In a small turntable drive, this piece joins a flat motor to a strain wave gear and keeps them in line. Distances are from the gear ring's face toward the motor: the ring is 30 mm across and 4 mm thick, with six M2 x 16 screws on a 25.5 mm circle that go on into a block behind it. The gear's hub, 8.3 mm across, stands 3.1 mm toward the motor and has two M2 set screws at right angles, 1.55 mm from the face, which need a key. The motor is 20 mm across with a centring boss of 8 mm, 1.5 high, three M2 threads on a 14 mm circle and a shaft 12 mm long that should reach through the ring. The housing is 36 mm square inside; torque is under 0.02 N m, and 40 are made a year.

Torque is next to nothing; what matters is that motor and gear share one axis. The flange is turned from aluminium 6061, with the 30 mm seat for the ring and the 8 mm seat for the motor's boss bored in one chucking.

The motor's face lies 8 mm from the ring's, so the 12 mm shaft just reaches through it. Of these 8 mm, 2.5 are floor for the motor's screws, and 5.5 are a chamber 20.5 mm wide for the hub and the screw heads. The ring sits 1.5 mm deep in its seat, inside a rim 1 mm thick; the outside is 32 mm.

The six long screws pass right through flange and ring: 16 - 8 - 4 leaves 4 mm of thread in the block. Two 3 mm holes in the side, 90° apart, let the key in to the set screws. They lie 0.5 mm nearer the motor than the screws, to stay clear of the ring's seat.

The model, in FreeCAD:

```python
"""Pan motor flange. z rises from the motor toward the gear: the motor's face lies on z = 18, the gear ring's face on z = 26."""

import math
import FreeCAD as App
import Part
from FreeCAD import Vector

PAN_BEARING_Z = 49
STRAIN_WAVE_CUP_OD = 30  # circular spline outer diameter, h7
STRAIN_WAVE_CUP_W = 4  # circular spline width
STRAIN_WAVE_CUP_PCD = 25.5  # its bolt circle
STRAIN_WAVE_CUP_N = 6  # its screws, class 12.9; some makers drill 16 from size 17 up
STRAIN_WAVE_CUP_L = 22.1  # length over all
STRAIN_WAVE_CUP_P = 3.1  # how far the input hub stands above the circular spline
SPLINE_D, SPLINE_W = STRAIN_WAVE_CUP_OD, STRAIN_WAVE_CUP_W
CUP_L = STRAIN_WAVE_CUP_L - STRAIN_WAVE_CUP_P - SPLINE_W
PAN_WASHER_T, SPLINE_PILOT = 4, 1.5  # thickness of a washer between the drive's bearing and the gear; depth of the ring's seat
SPLINE_TOP = PAN_BEARING_Z - PAN_WASHER_T - CUP_L
SPLINE_LOW = SPLINE_TOP - SPLINE_W
PAN_MOTOR_Z = 18
PAN_MOTOR_PCD = 14
PAN_MOTOR_BOSS = 8
PAN_FLANGE_D = 32
PAN_FLANGE_T = 2.5
WAVE_SET_Z, WAVE_SET_ANGLES = SPLINE_LOW - STRAIN_WAVE_CUP_P / 2, (-45, 45)
PAN_FLANGE_BORE = 20.5
M2_CLOSE = 2.2


def circle_of(pcd, count, start=0):
    """Spots on a bolt circle."""
    return [(pcd / 2 * math.cos(a), pcd / 2 * math.sin(a)) for a in (math.radians(start + 360 * k / count) for k in range(count))]


def holes(d, low, high, spots):
    return [Part.makeCylinder(d / 2, high - low, Vector(x, y, low)) for x, y in spots]


def section(outer, inner):
    """The closed half section (radius, z) of a round piece. outer and inner: corners (diameter, z) or (diameter, z, chamfer), z rising."""
    corners = [(Vector(c[0] / 2, 0, c[1]), c[2] if len(c) > 2 else 0) for c in [*outer, *inner[::-1]]]
    points = []
    for (before, _), (here, size), (after, _) in zip([corners[-1], *corners], corners, [*corners[1:], corners[0]]):
        points += [here + (other - here).normalize() * size for other in (before, after)] if size else [here]
    return Part.Face(Part.makePolygon([*points, points[0]]))


def turned(outer, inner):
    return section(outer, inner).revolve(Vector(0, 0, 0), Vector(0, 0, 1), 360)


SPLINE_SCREWS = circle_of(STRAIN_WAVE_CUP_PCD, STRAIN_WAVE_CUP_N, 30)
PAN_MOTOR_SCREWS = circle_of(PAN_MOTOR_PCD, 3, 60)
PAN_FLANGE_OUT = [(PAN_FLANGE_D, PAN_MOTOR_Z, 0.3), (PAN_FLANGE_D, SPLINE_LOW + SPLINE_PILOT)]
PAN_FLANGE_IN = [(PAN_MOTOR_BOSS, PAN_MOTOR_Z, 0.3), (PAN_MOTOR_BOSS, PAN_MOTOR_Z + PAN_FLANGE_T), (PAN_FLANGE_BORE, PAN_MOTOR_Z + PAN_FLANGE_T), (PAN_FLANGE_BORE, SPLINE_LOW), (SPLINE_D, SPLINE_LOW), (SPLINE_D, SPLINE_LOW + SPLINE_PILOT, 0.3)]
WAVE_KEY_HOLE = Vector(0, 0, WAVE_SET_Z - 0.5)

flange = turned(PAN_FLANGE_OUT, PAN_FLANGE_IN)
flange = flange.cut(holes(M2_CLOSE, PAN_MOTOR_Z, SPLINE_LOW, SPLINE_SCREWS + PAN_MOTOR_SCREWS))
for angle in WAVE_SET_ANGLES:  # for the key of the wave generator's set screws
    direction = App.Rotation(Vector(0, 0, 1), angle).multVec(Vector(1, 0, 0))
    flange = flange.cut(Part.makeCylinder(3 / 2, PAN_FLANGE_D, WAVE_KEY_HOLE, direction))

result = flange.removeSplitter()
Part.show(result)
```
